- Purpose: hold one end of a steel tie bar off the sloping top of a crane-like arm. Two of these parts stand side by side under each end.
- Datum: the middle of the face on which the bar lies; x runs across the bar, y away from the arm.
- Bar: its flat end rests on y = 0 and is held by two M12 screws at x = ±60 mm, which reach 18 mm below the face.
- Arm: an 8 mm steel plate whose flat runs from (−160, −46) to (45, −118) mm. It bends away at both ends, with the bends reaching up to 12 mm into that length.
- Load: 5 kN along the bar, at right angles to the x-y plane, either way.
- Outdoors at sea, painted with the arm.
- Eight are needed each year.

The bar lies at about 19° to the arm's surface, so the part is a wedge. A plate on edge, laser-cut from 20 mm S355, makes it in one cut and welds straight to the arm.

The top edge is 180 mm wide, which leaves 30 mm outside each screw. The foot is 191 mm long and stops 13 mm short of each end of the arm's flat, clear of the bends.

The load pushes the plate sideways. At the deepest corner the lever is 114 mm: 5 kN × 114 mm / (191 × 20² / 6) = 45 MPa.

The screws enter the plate's edge, and 20 mm leaves 4 mm of steel on each side of an M12 thread. The threads are 24 mm deep, so an 18 mm screw end never bottoms. They are drilled and tapped after cutting, and the small plate is then tumbled to break its edges.

The part in build123d (millimetres):

```python
"""Bar seat. X runs across the bar. Here y = 0 is the middle of the bar's 12 mm thick flat end, so the face on which it lies, the brief's datum, is at y = -6."""

import math
from build123d import *

ELBOW = (-290, 680)  # the hinge at the arm's foot, in the side view
ARM_LENGTH, ARM_ANGLE = 2250, 139  # from there to the hinge at the arm's head, and the heading in degrees
PITCH = {3: 0.5, 4: 0.7, 6: 1, 8: 1.25, 10: 1.5, 12: 1.75, 16: 2, 18: 2.5, 20: 2.5}
BELLY = 230
BACK = -270
SEAM = 1945
HEAD = [(SEAM, BELLY), (2320, BELLY), (2470, 85), (2470, -100), (2335, BACK), (2185, BACK), (2040, -190), (SEAM, -190)]
BAR_WALL = 6
BAR_RISE = 345
BAR_TILT = 120
BAR_BOLT = 60


def polar(radius, angle, about=(0, 0)):
    return (about[0] + radius * math.cos(math.radians(angle)), about[1] + radius * math.sin(math.radians(angle)))


def rounded_path(corners, closed):
    """Lines through corners (x, y), and an arc at each corner (x, y, radius)."""
    spots, turns = [Vector(c[0], c[1]) for c in corners], []
    for k, (corner, at) in enumerate(zip(corners, spots)):
        if len(corner) < 3:
            turns.append([at])
            continue
        back, on = (spots[k - 1] - at).normalized(), (spots[(k + 1) % len(spots)] - at).normalized()
        half, r = math.radians(back.get_angle(on)) / 2, corner[2]
        turns.append([at + back * (r / math.tan(half)), at + (back + on).normalized() * (r / math.sin(half) - r), at + on * (r / math.tan(half))])
    edges = []
    for k, turn in enumerate(turns):
        if len(turn) == 3:
            edges.append(Edge.make_three_point_arc(*turn))
        following = turns[(k + 1) % len(turns)][0]
        if (closed or k + 1 < len(turns)) and (following - turn[-1]).length > 1e-6:
            edges.append(Edge.make_line(turn[-1], following))
    return Wire(edges)


def filled(wire):
    face = Face(wire)
    return face if face.normal_at().Z > 0 else -face


def outline(*corners):
    return filled(rounded_path(corners, True))


def half_section(*corners):
    """The face that is revolved about Z, from corners (radius, z)."""
    return Plane.XZ * outline(*corners)


def spun(*corners):
    return Solid.revolve(half_section(*corners), 360, Axis.Z)


def tapped(m, depth):
    """A blind thread from z = 0 downward, with its tapping hole."""
    core, end = (m - PITCH[m]) / 2, -depth - 3 * PITCH[m]
    return spun((0, 0), (m / 2, 0), (m / 2, -depth), (core, -depth), (core, end), (0, end - core * math.tan(math.radians(31))))


def on_arm(x, y):
    return polar(y, ARM_ANGLE + 90, polar(x, ARM_ANGLE, ELBOW))


PIVOT = on_arm(ARM_LENGTH, 0)  # the hinge at the arm's head
BAR_AT = polar(BAR_RISE, 88, PIVOT)

seat = Plane((*BAR_AT, 0), x_dir=(*polar(1, BAR_TILT - 90), 0), z_dir=(0, 0, 1))
a, b = (seat.to_local_coords(Vector(*on_arm(*corner))) for corner in HEAD[3:5])
foot = [a + (b - a) * share for share in (0.06, 0.94)]
with BuildPart() as part:
    extrude(outline((-90, -BAR_WALL), *[(p.X, p.Y) for p in foot], (90, -BAR_WALL)), 20)
    add([Pos(x, -BAR_WALL, 10) * Rot(-90, 0, 0) * tapped(12, 24) for x in (-BAR_BOLT, BAR_BOLT)], mode=Mode.SUBTRACT)

result = part.part
```
